A water-cooled TIG torch has three connections side by side, 7.5 mm apart: coolant in, argon, and coolant out together with the welding current. One tube design must serve all three, so we need 360 a year.

One end is silver-soldered into the brass torch body, in a socket 5.05 mm in diameter and 5.5 mm deep with a 2 mm passage behind it. The other end takes the nut of a bought hose or power cable: M5 x 0.5, thread 7 mm deep, 6.5 mm outside, sealing on the tube's end face. The nuts are screwed on after soldering.

The current is 200 A, with water at 3 bar running through. Keep the heat lost in the tube under 10 W.

Current and soldering both point to brass, the same metal as the body, and C360 turns and threads cleanly. The tube is turned from bar, 5 mm outside and 20 mm long, with a 2 mm bore that matches the passage in the body.

The weakest section is the thread's root, about 4.4 mm across. It leaves a 1.2 mm wall and 12 mm² of brass, so 200 A means 17 A/mm². Even if the whole length were that thin, the loss would be under 5 W, and the water carries it away.

The first 12 mm are plain: 5.5 mm sit in the socket, and 6.5 mm stand free and keep solder away from the thread. The last 8 mm are threaded, 1 mm more than the nut's depth, so the nut seals on the end face before it runs out of thread. Both ends have a 0.3 mm chamfer.

The part in build123d (millimetres):

```python
"""Torch tube. A hose, or the water-cooled power cable, screws onto it after it is soldered in."""

from build123d import *

def stepped(start, *steps, lead=0.4):
    """The outline (diameter, z) of a shaft from its steps (diameter, length), chamfered at both ends."""
    points, z = [], start
    for d, length in steps:
        points += [(d, z), (d, z + length)]
        z += length
    first, last = steps[0][0], steps[-1][0]
    return [(first - 2 * lead, start), (first, start + lead), *points[1:-1], (last, z - lead), (last - 2 * lead, z)]


TUBE_D = 5
TUBE_BORE = 2
TUBE_SHANK, TUBE_THREAD = 12, (5, 0.5, 8)  # M5 x 0.5 of the hoses' and the power cable's nuts
TUBE_OUTLINE = stepped(0, (TUBE_D, TUBE_SHANK + TUBE_THREAD[2]), lead=0.3)


def outline(*corners):
    """A flat shape through corners (x, y), or (x, y, radius) where they are rounded."""
    points = [c[:2] for c in corners]
    area = sum(a[0] * b[1] - a[1] * b[0] for a, b in zip(points, points[1:] + points[:1]))
    with BuildSketch() as shape:
        Polygon(*(points if area > 0 else points[::-1]), align=None)
        for x, y, radius in (c for c in corners if len(c) > 2):
            fillet(shape.vertices().sort_by_distance((x, y, 0))[0], radius)
    return shape.sketch


def turned(outside, bore=0, inside=None):
    """Revolves an outline (diameter, z) about z, round a plain bore or an inner outline."""
    inside = inside or [(bore, outside[0][1]), (bore, outside[-1][1])]
    revolve(Plane.XZ * outline(*((d / 2, z) for d, z in [*outside, *inside[::-1]])), Axis.Z)


with BuildPart() as tube:
    turned(TUBE_OUTLINE, bore=TUBE_BORE)

result = tube.part
```
